- A hand tool for cutting and combing hair off a robot vacuum's brushes, and for brushing out dust.
- Datum: middle of the lower edge, in the tool's middle plane; y toward the far end, mm.
- Blade: steel, 0.38 thick, in the middle plane. Its cutting edge runs from (−19.5, 13.5) to (−12.5, 18.5), and its body reaches up to (−7.5, 34). It has three 2.2 mm holes, at (−7.5, 30), (−12, 26) and (−16.5, 22).
- Bristle strip: backing 17 × 7 × 2.6, from y −2 to 5; bristles point down to y −18.
- Hair must reach the edge, fingers must not.
- Held in one hand; at most 130 long with its bristles, and 8 thick, to fit the carton.
- Presses have a single injection unit; inserts are loaded by hand.
- 100,000 a year.

Blade and bristles must never come loose, so the ABS is moulded round both and no assembly step follows. The blade is locked, as it is wider than the slot in which it shows. The bristles' nylon backing sits 5 mm deep in the handle, but ABS does not bond to nylon, so only shrinkage would grip a plain block. The strip's designer is therefore asked for two 2.5 mm holes through the backing's thickness, at (±5, 2.5). The ABS fills them, and the handle is drawn with the two pins that this makes, which lock the strip. Pins in the mould pass through the blade's three holes and place it; they leave holes in the handle. Those at (−7.5, 30) and (−12, 26) are 3.6 mm wide, so that shoulders on pins from both mould halves nip the blade between them and hold it in the middle plane. Holes of 2.2 mm, no wider than the blade's, would leave the pins no shoulders: the mould would grip the blade only in the slot, and the melt could bend the rest aside. The third hole is 2.2 mm, as 3.6 mm would leave only 0.2 mm of ABS between it and the slot.

A prong beside the blade forms a slot that is open at the bottom. It narrows to about 3 mm where the edge crosses it, some 14 mm up, so strands slide in and a finger stops short.

At the far end, three slots 2.4 mm wide and 19 mm deep leave four teeth that comb hair out of bristles.

The grip is 22 mm wide and 4.4 mm thick. Both faces are recessed by 1 mm, which leaves a 2.4 mm web inside a thicker rim. The rim stiffens the grip, and the thinner web cools faster. The recesses stop short of the blade, so the full thickness covers it, by 2 mm on each side.

CAD program (build123d, mm):

```python
"""Tool handle."""

import math
from build123d import *

TOOL_L, TOOL_W, TOOL_T, TOOL_HOLES, TOOL_HOLE_D = 102, 22, 6, [(-7.5, 30), (-12, 26), (-16.5, 22)], 2.2


def polar(r, angle, at=(0, 0)):
    return at[0] + r * math.cos(math.radians(angle)), at[1] + r * math.sin(math.radians(angle))


def heading(a, b):
    return math.degrees(math.atan2(b[1] - a[1], b[0] - a[0]))


def rect(x0, x1, y0, y1, r=0):
    with BuildSketch() as s, Locations(((x0 + x1) / 2, (y0 + y1) / 2)):
        RectangleRounded(abs(x1 - x0), abs(y1 - y0), r) if r else Rectangle(abs(x1 - x0), abs(y1 - y0))
    return s.sketch


def tile(size, *centres, r=0):
    with BuildSketch() as s, Locations(*(centres or [(0, 0)])):
        RectangleRounded(*size, r) if r else Rectangle(*size)
    return s.sketch


def disc(d, *centres):
    with BuildSketch() as s, Locations(*(centres or [(0, 0)])):
        Circle(d / 2)
    return s.sketch


def poly(*corners):
    """A polygon; a corner with a third number is rounded to that radius."""
    with BuildSketch() as s:
        with BuildLine():
            Polyline(*(c[:2] for c in corners), close=True)
        make_face()
        for x, y, r in (c for c in corners if len(c) > 2):
            fillet(s.vertices().sort_by_distance((x, y, 0))[0], r)
    return s.sketch


def drafted(sketch, z0, z1, draft=0, plane=Plane.XY, twin=False):
    """Extrudes a sketch from z0, where it has its full size, to z1. twin: also on the left side."""
    solids = []
    for face in sketch.faces():
        solid = Solid.extrude(face.moved(Pos(0, 0, z0)), (0, 0, z1 - z0))
        if draft:
            sides = [f for f in solid.faces() if abs(f.normal_at().Z) < 0.5]
            solid = solid.draft(sides, Plane((0, 0, z0), z_dir=(0, 0, z1 - z0)), draft)
        solids.append(solid.moved(plane.location))
    return solids + [solid.mirror(Plane.YZ) for solid in solids if twin]


def pad(*args, **more):
    add(drafted(*args, **more))


def cut(*args, **more):
    add(drafted(*args, **more), mode=Mode.SUBTRACT)


BLADE_OUTLINE = [(-4, 30.5, 1), (-7.5, 34, 1), (-19.5, 22, 1), (-19.5, 13.5, 0.3), (-12.5, 18.5, 0.3), (-12.5, 21, 1)]
BLADE_T, BLADE_BEVEL = 0.38, 20
SHOULDER_D = 3.6  # of the mould's pins that nip the blade


def make_tool_blade():
    edge = (BLADE_OUTLINE[3][:2], BLADE_OUTLINE[4][:2])
    bevel = Plane((*edge[0], -BLADE_T / 2), x_dir=(*polar(1, heading(*edge) + 90), 0), z_dir=(*polar(1, heading(*edge)), 0))
    with BuildPart() as p:
        pad(poly(*BLADE_OUTLINE) - disc(TOOL_HOLE_D, *TOOL_HOLES), -BLADE_T / 2, BLADE_T / 2)
        cut(poly((-1, 0), (0, 0), polar(3, BLADE_BEVEL), (-1, 2)), -3, 12, plane=bevel)
    return p.part


def make_tool_bristles():
    with BuildPart() as p:
        pad(rect(-8.5, 8.5, -2, 5) - disc(2.5, (5, 2.5), (-5, 2.5)), -1.3, 1.3)  # the handle's ABS fills the holes
        for k in range(-4, 5):
            pad(poly((k * 1.9 - 0.85, -1.9), (k * 2.05 - 0.95, -18), (k * 2.05 + 0.95, -18), (k * 1.9 + 0.85, -1.9)), -1.2, 1.2)
    return p.part


def tool_grip():
    half, t = TOOL_W / 2, TOOL_T / 2
    outline = poly((half + 0.5, 0, 4), (half, TOOL_L, 3), (-half, TOOL_L, 3), (-half, 42, 4), (-21, 29, 4), (-22.8, -2, 1), (-19.8, -2, 1), (-18, 20, 0.9),
                   (-15.8, 20, 0.9), (-15.3, 6, 3), (-10, 0, 3))
    comb = tile((2.4, 40), *((5.3 * k, TOOL_L + 1) for k in (-1, 0, 1)), r=1.1)
    panel = poly((half - 3.4, 7.5, 2.5), (half - 3.4, 79, 2.5), (3.4 - half, 79, 2.5), (3.4 - half, 41, 2), (-12, 34, 1), (-6, 37.5, 1), (-0.5, 30.5, 2), (-11, 19, 2), (-11, 7.5, 2.5))
    with BuildPart() as p:
        for way in (1, -1):
            pad(outline - comb, 0, way * (t - 0.8), 2)
            cut(panel, way * (t - 0.8), way * 1.2)
        cut(disc(SHOULDER_D, *TOOL_HOLES[:2]), -t, t)
        cut(disc(TOOL_HOLE_D, *TOOL_HOLES[2:]), -t, t)  # too near the slot for a shoulder
    return p.part


with BuildPart() as p:
    add(tool_grip())
    add([make_tool_blade(), make_tool_bristles()], mode=Mode.SUBTRACT)

result = p.part
```
